- Protects the front edge of a quadcopter's belly plate when it flies into something.
- The plate is 2.5 mm thick. Its nose has corners at (71.3, ±15.5), radius 3.5, and (75, 0), radius 40, in mm with x forward.
- Two M3 cap screws at (68, ±12) pass through this piece and the plate into standoffs.
- Their heads are 3 mm high. The frame lands on points 5.9 mm below the plate's face, and the heads must stay above that.
- Grass, grit and concrete.
- 300 a year, from a workshop that cannot print soft plastics.

The landing points limit the height: 5.9 mm less a 3 mm head leaves 2.9 mm under the screws. I make the body 2.5 mm thick, so the heads end 0.4 mm short of the ground.

A flat pad would leave the plate's edge bare, which is what hits first. So a lip turns up over the full 2.5 mm of that edge. It is about 2 mm thick in the middle, with 0.25 mm of play to the plate, and it ends at y = ±13.5.

The material is TPU, which gives under a knock where a hard cap would pass it on. It is moulded, parted at the face that lies on the plate, so the mould needs no slides. The screw holes are 3.4 mm, and the outer edges are rounded by 0.6 mm.

CAD program (FreeCAD, mm):

```python
"""Nose bumper, drawn upside down: z = 0 is the plate's underside, and z points to the ground."""

import math

import FreeCAD as App
import Part
from FreeCAD import Vector

MAIN_T = 2.5
M3_MOULDED = 3.4
BODY_Y, POST_Y = 15.5, 12.0
NOSE_X = 68.0
WAIST = (0, 17.6, 2)
LOWER_NOSE = [(71.3, BODY_Y, 3.5), (75, 0, 40)]
LOWER_OUTLINE = [(-14.2, 0, 1.5), (-30, 20.5, 8), (-29.6, 28.5, 5), (-22.6, 32.2, 5), WAIST, (25.3, 33.2, 6), (36.8, BODY_Y, 15), *LOWER_NOSE]
BUMPER_OUTLINE = [(69, 0, 4), (63.8, 8.5, 8), (63.8, 15.8, 4), (73.2, 15.8, 5), (77.6, 0, 40)]
BUMPER_T, BUMPER_LIP_Y, BUMPER_PLAY, BUMPER_EDGE = 2.5, 13.5, 0.25, 0.6
PAST = 40.0  # a cut of this length runs clear through a small piece


def whole(half):
    """All corners of an outline that is symmetric about x, from its +y half."""
    return half + [(x, -y, r) for x, y, r in reversed(half) if y]


def pairs(points):
    return [(x, side * y) for x, y in points for side in (1, -1)]


def posts(*xs):
    return pairs([(x, POST_Y) for x in xs])


def profile(corners, z=0.0, grow=0.0):
    """The face of a polygon with rounded corners, grown all round if asked."""
    points = [Vector(x, y, z) for x, y, _ in corners]
    arcs = []
    for i, (_, _, r) in enumerate(corners):
        p = points[i]
        back = (points[i - 1] - p).normalize()
        ahead = (points[(i + 1) % len(points)] - p).normalize()
        half_angle = back.getAngle(ahead) / 2
        reach = r / math.tan(half_angle)
        middle = (back + ahead).normalize() * (r / math.sin(half_angle) - r)
        arcs.append((p + back * reach, p + middle, p + ahead * reach))
    edges = []
    for i, arc in enumerate(arcs):
        edges.append(Part.Arc(*arc).toShape())
        edges.append(Part.LineSegment(arc[2], arcs[(i + 1) % len(arcs)][0]).toShape())
    face = Part.Face(Part.Wire(edges))
    return face.makeOffset2D(grow) if grow else face


bumper = profile(whole(BUMPER_OUTLINE), -MAIN_T).extrude(Vector(0, 0, MAIN_T + BUMPER_T))
top_edges = [e for e in bumper.Edges if abs(e.CenterOfMass.z - BUMPER_T) < 1e-4]
bumper = bumper.makeFillet(BUMPER_EDGE, top_edges)
bumper = bumper.cut(profile(whole(LOWER_OUTLINE), grow=BUMPER_PLAY).extrude(Vector(0, 0, -MAIN_T)))
for x, y in pairs([(NOSE_X, BUMPER_LIP_Y + PAST / 2)]):
    bumper = bumper.cut(Part.makeBox(PAST, PAST, MAIN_T, Vector(x - PAST / 2, y - PAST / 2, -MAIN_T)))
for x, y in posts(NOSE_X):
    bumper = bumper.cut(Part.makeCylinder(M3_MOULDED / 2, PAST, Vector(x, y, -PAST / 2)))

result = bumper.removeSplitter()
Part.show(result)
```
